At each end of a servo motor's rotor a ring closes off the magnets and offers metal that can be drilled away to balance the 10 kg rotor to G2.5 at 2500 rpm. It takes the last 6 mm of a 48.05 mm shaft seat, against the end of a 118 mm steel core whose magnets are wrapped to 123.8 mm, and it turns just outside the end of a stator bore of 125 mm, which is as long as the core. The rear ring passes through that bore when the rotor is fitted, and should touch there before the wrapping does. The ring must not short-circuit the magnets' flux and must keep its grip with the rotor about 95 K warmer than at assembly; two go in each motor, 4,000 a year.

Steel would bridge the magnets' ends, so the ring is aluminium 6061-T6, turned from a slice of thick tube. It also drills easily on the balancing machine.

The outside is 124 mm. That stands 0.1 mm proud of the wrapping all round and leaves 0.5 mm to the stator as the rear ring passes through. It is not enough to guard the wrapping: a rotor that leans during fitting can still rub its wrapping on the mouth of the bore, and once it is home both rings lie outside the bore, so the wrapping, with 0.6 mm, would touch first. Every rotor therefore goes in on a guide that holds both ends of the shaft within 0.3 mm of the bore's axis until the rear bearing sits in its bracket. The wrapping then keeps at least 0.6 − 0.3 = 0.3 mm to the bore, and the rear ring 0.5 − 0.3 = 0.2 mm. The guide grips the shaft's nose in front; behind, it carries a 20 mm steel rod screwed to the shaft's tail, over which the brake and the bracket, with its 21 mm hole, slide into place before the rod comes off. After that only the bearings keep the wrapping off the stator.

Aluminium grows away from the steel shaft: 48 × 11e-6 × 95 = 0.05 mm. The bore is therefore 47.96 mm, which gives 0.09 mm of shrink cold and 0.04 mm hot. The stress at the bore cannot exceed 0.09 / 48 × 69,000 = 130 MPa, well below yield. All edges have a 0.5 mm chamfer, and both ends of the rotor take the same ring.

The part in FreeCAD (millimetres):

```python
"""Balance ring."""

import FreeCAD as App
import Part
from FreeCAD import Vector

LEAD_IN = 0.5
CORE_BORE = 48
SHRINK, RING_SHRINK = 0.05, 0.09  # of the core, and of the aluminium rings, which lose 0.05 when hot
BALANCE_D = 124  # 0.5 clear of the stator's bore; a guide keeps the wrapping off it while the rotor is fitted
BALANCE_THICK = 6


def half_section(points):
    """The half section of a round piece, through points (radius, z)."""
    corners = [Vector(radius, 0, z) for radius, z in points]
    return Part.Face(Part.makePolygon(corners + corners[:1]))


def plain_ring(outside, bore, length, edge=LEAD_IN):
    """The half section of a ring with chamfered edges."""
    return [
        (outside / 2 - edge, 0),
        (outside / 2, edge),
        (outside / 2, length - edge),
        (outside / 2 - edge, length),
        (bore / 2 + edge, length),
        (bore / 2, length - edge),
        (bore / 2, edge),
        (bore / 2 + edge, 0),
    ]


BALANCE_BORE = CORE_BORE + SHRINK - RING_SHRINK
BALANCE_SECTION = plain_ring(BALANCE_D, BALANCE_BORE, BALANCE_THICK)

result = half_section(BALANCE_SECTION).revolve(Vector(0, 0, 0), Vector(0, 0, 1), 360)
Part.show(result)
```
